Between the lower cover and the upper trim at each end of our cutting table runs a dark recessed band. Two per machine, 400 a year.

Datum: the machine's centreline, the covers' outer end face (y inward) and the lower cover's top (z). The covers have sides at x = ±1,090 and 80 mm corners. The band stands 20 mm behind them and meets side panels at y = 250.

It rests on the lower cover, where M5 screws go down at x = ±250 and ±750, y = 45. Frame beams stand at |x| = 880 to 955 from y = 25 inward. Support arms, ending at |x| = 1,065 and spanning y = 210 to 290, have their tops at z = 60.5; an M5 screw enters each at |x| = 1,034, y = 228. The trim rests above, at z = 62. No load but a knock.

One strip of 1.5 mm DC01 wraps the whole end, so there is no joint at the visible corners. It is laser-cut, flanged, rolled at the corners and powder-coated. The wall is 62 mm high, and set back 20 mm its corner radius becomes 60 mm.

Flanges can't run round a rolled corner, so there are three separate ones with reliefs beside them. The lower flange is 40 mm wide and takes the four end screws. It is 1,720 mm long and stops 20 mm short of each frame beam.

Along each side an upper flange, 50 mm wide and 165 mm long, lies on the support arm. It fills the 1.5 mm between arm and trim, so the arm's screw clamps both.

The model, in CadQuery:

```python
"""End band. The origin is the table's middle, on the floor: 1,870 mm inward of the brief's datum and 581.5 mm below it."""

import math
import cadquery as cq

SIDES = (1, -1)
WIDTH, LENGTH, CORNER_R = 2180, 3740, 80
SHEET, BEND_R = 1.5, 3
BEND = SHEET + BEND_R
SIDE_X, END_Y, SEAM_Y = WIDTH / 2, LENGTH / 2, 1620
RECESS = 20  # the band stands this far behind the covers
TRIM_FOOT = 70
FRAME_IN = 880
FRAME_L = 3690
GIRDER_Z = 580
END_TUBE = (40, 70, 5)
OUTRIGGER_TOP = 642
COVER_SCREW_X, COVER_SCREW_Y = 1034, 22
WHITE_TOP, TRIM_Z = GIRDER_Z + SHEET, OUTRIGGER_TOP + SHEET
M5_CLEARANCE = 5.5

END_HOLES_X = (-750, -250, 250, 750)
BAND_SCREWS = [(x, (END_TUBE[0] - FRAME_L) / 2) for x in END_HOLES_X]
TRIM_SCREWS = [(s * COVER_SCREW_X, -SEAM_Y - COVER_SCREW_Y) for s in SIDES]


def block(x, y, z):
    size = [abs(b - a) for a, b in (x, y, z)]
    return cq.Workplane("XY").box(*size).translate((sum(x) / 2, sum(y) / 2, sum(z) / 2))


def slab(inset, z):
    """A block whose corners are rounded as seen along z."""
    return (
        cq.Workplane("XY", origin=(0, 0, z[0]))
        .rect(WIDTH - 2 * inset, LENGTH - 2 * inset)
        .extrude(z[1] - z[0])
        .edges("|Z")
        .fillet(CORNER_R - inset)
    )


def flange(plane, start, inward, way, width):
    """The section of a square bend and its leg. start: where the sheet's outer face ends, running way; the leg runs inward."""
    c = math.sqrt(0.5)

    def at(u, v):
        return start[0] + inward * u, start[1] + way * v

    return (
        plane.moveTo(*at(0, 0))
        .threePointArc(at(BEND - BEND * c, BEND * c), at(BEND, BEND))
        .lineTo(*at(width, BEND))
        .lineTo(*at(width, BEND_R))
        .lineTo(*at(BEND, BEND_R))
        .threePointArc(at(BEND - BEND_R * c, BEND_R * c), at(SHEET, 0))
        .close()
    )


# Sheet across the end, rolled round both corners as far as the seams
height = (WHITE_TOP, TRIM_Z)
band = (
    slab(RECESS, height)
    .cut(slab(RECESS + SHEET, height))
    .cut(block((-SIDE_X, SIDE_X), (-SEAM_Y, END_Y), height))
)

# The wall's lower edge turns inward, between reliefs
half = FRAME_IN - 20
y, root = RECESS - END_Y, WHITE_TOP + BEND
band = band.cut(block((-half - 2, half + 2), (y, y + SHEET), (WHITE_TOP, root)))
band = band.union(flange(cq.Workplane("YZ"), (y, root), 1, -1, 40).extrude(half, both=True))

# The upper edges of the legs turn inward
start, root = CORNER_R + 5 - END_Y, TRIM_Z - BEND
for s in SIDES:
    x = s * (SIDE_X - RECESS)
    band = band.cut(block((x, x - s * SHEET), (start - 2, -SEAM_Y), (root, TRIM_Z)))
    seam = cq.Workplane("XZ", origin=(0, -SEAM_Y, 0))
    band = band.union(flange(seam, (x, root), -s, 1, TRIM_FOOT - RECESS).extrude(-SEAM_Y - start))

# Clearance holes
holes = (
    cq.Workplane("XY", origin=(0, 0, WHITE_TOP - 5))
    .pushPoints(BAND_SCREWS + TRIM_SCREWS)
    .circle(M5_CLEARANCE / 2)
    .extrude(TRIM_Z - WHITE_TOP + 10)
)
result = band.cut(holes)
```
